The belt drive on the side of a welding robot's wrist needs a cover against dust, splashes and fingers, 1,000 a year. With the driven pulley's axis as datum and x toward the motor, the pulleys, 31 mm across, sit at x = 0 and 108 mm and reach 13 mm above the wrist's machined face; round a 55 mm flange, eight 5.5 mm screw heads stand on a 62 mm circle, the first 22.5° from x, and a motor plate that slides 1.5 mm either way fills x = 81 to 135 mm and y = ±37 mm. The cover rests on a seal 0.8 mm thick as fitted, over M3 threads at (−33, 0), (0, ±33), (72, ±38) and (156.5, ±44), and at x = 162.5 mm it meets a step in the casting, 17 mm high, with which it should lie flush.

A thousand a year pays for a mould, and a moulded PC-ABS shell is light on a moving wrist and takes in posts and rounded edges at no further work.

It is 16 mm high with a 2.2 mm wall, 1.7 mm under the field of 114 x 34 mm that is sunk into its face. On its seal the top lies at 16.8 mm, level with the step, and the ceiling at 14.6 mm, which clears the pulleys by 1.6 mm. The nose has a radius of 39 mm, 36.8 inside, round the screw heads. The rear ends square, 0.5 mm from the step.

The sides lean in by 6° so that the shell leaves the mould, and the top edge is rounded by 10 mm. Seven posts carry the screw heads 9 mm above the rim, in wells that widen from 6.2 to 6.4 mm, so M3 x 14 screws reach 4.2 mm into the casting. The holes are 3.8 mm under the head and 3.6 mm at the rim, which leaves the screws 0.3 mm all round, because a moulding 201 mm long varies in its shrinkage. The posts at x = 72 mm stay clear of the sliding plate.

The model, in FreeCAD:

```python
"""A5 wrist cover.

The driven pulley's axis is at x = 660 and the motor lies toward smaller x, so x in the text is 660 minus x here.
z = 0 is the rim, which lies on the seal, 0.8 mm above the machined face.
"""

import math
import FreeCAD as App
import Part
from FreeCAD import Vector

FOREARM_L = 660
COVER_NOSE = 39
COVER_H = 16
COVER_WALL = 2.2
COVER_SEAT = 9
COVER_FIELD = (578, 114, 34, 0.5)
COVER_HOLE, COVER_WELL = 3.8, 6.4  # wide holes take up the scatter of the long mouldings
COVER_REAR, COVER_HALF = 498, 50
COVER_SCREWS = [(503.5, 44), (588, 38), (660, 33), (693, 0)]
COVER_SPOTS = sorted({(x, side * y) for x, y in COVER_SCREWS for side in (-1, 1)})


def outline(arcs, z):
    """A closed wire at height z through arcs (x, y, radius, start angle, end angle), joined by straight lines."""
    arcs = [Part.makeCircle(r, Vector(x, y, z), Vector(0, 0, 1), start, end) for x, y, r, start, end in arcs]
    edges = []
    for arc, following in zip(arcs, arcs[1:] + arcs[:1]):
        edges += [arc, Part.makeLine(arc.Vertexes[-1].Point, following.Vertexes[0].Point)]
    return Part.Wire(edges)


def wrist_cover_outline(inset, z, longer=20):
    lean = math.atan2(COVER_HALF - COVER_NOSE, FOREARM_L - COVER_REAR)
    # the centres of the rear corners, whose arcs touch the leaning sides
    y = ((FOREARM_L - COVER_REAR) * math.sin(lean) + COVER_NOSE - longer) / math.cos(lean)
    lean = math.degrees(lean)
    return outline([(FOREARM_L, 0, COVER_NOSE - inset, lean - 90, 90 - lean),
                    (COVER_REAR, y, longer - inset, 90 - lean, 180),
                    (COVER_REAR, -y, longer - inset, 180, 270 + lean)], z)


def wrist_cover_body(inset):
    """The cover's outside, or with an inset the room in it. The A5 cover ends square, against the step in the casting."""
    height = COVER_H - inset
    taper = height * math.tan(math.radians(6))
    body = Part.makeLoft([wrist_cover_outline(inset, 0), wrist_cover_outline(inset + taper, height)], True, True)
    body = body.makeFillet(10 - inset, [e for e in body.Edges if e.CenterOfMass.z > height - 0.01])

    rear = COVER_REAR + inset
    behind = Part.makePolygon([Vector(rear - 0.02, -100, -1), Vector(rear + 0.4, -100, 20),
                               Vector(rear - 40, -100, 20), Vector(rear - 40, -100, -1),
                               Vector(rear - 0.02, -100, -1)])
    body = body.cut(Part.Face(behind).extrude(Vector(0, 200, 0))).Solids[0]
    if inset:
        end = min(body.Faces, key=lambda f: f.CenterOfMass.x)
        body = body.makeFillet(COVER_WALL / 2 + 0.2, [e for e in end.Edges if e.CenterOfMass.z > 1])
    return body


def wrist_cover_room():
    r = 10.5 / 2
    bosses = [Part.makeCone(r - COVER_H * math.tan(math.radians(1)), r, COVER_H, Vector(x, y, 0)) for x, y in COVER_SPOTS]
    return max(wrist_cover_body(COVER_WALL).cut(bosses).Solids, key=lambda s: s.Volume)


def wrist_cover_hollows():
    """The screw holes, and the sunk field in the cover's face."""
    hollows = []
    for x, y in COVER_SPOTS:
        hole = Part.makeCone(COVER_HOLE / 2 - 0.1, COVER_HOLE / 2, COVER_SEAT, Vector(x, y, 0))
        well = Part.makeCone(COVER_WELL / 2 - 0.1, COVER_WELL / 2, COVER_H + 1 - COVER_SEAT, Vector(x, y, COVER_SEAT))
        hollows.append(hole.fuse(well))

    x, length, height, depth = COVER_FIELD
    a, b = length / 2 - 2, height / 2 - 2
    wires = []
    for r, z in [(2 - depth * math.tan(math.radians(10)), COVER_H - depth), (2, COVER_H)]:
        wires.append(outline([(x + a, b, r, 0, 90), (x - a, b, r, 90, 180),
                              (x - a, -b, r, 180, 270), (x + a, -b, r, 270, 360)], z))
    hollows.append(Part.makeLoft(wires, True, True))
    return hollows


part = wrist_cover_body(0)
part = part.cut(wrist_cover_room())
for hollow in wrist_cover_hollows():
    part = part.cut(hollow)

result = part
Part.show(result)
```
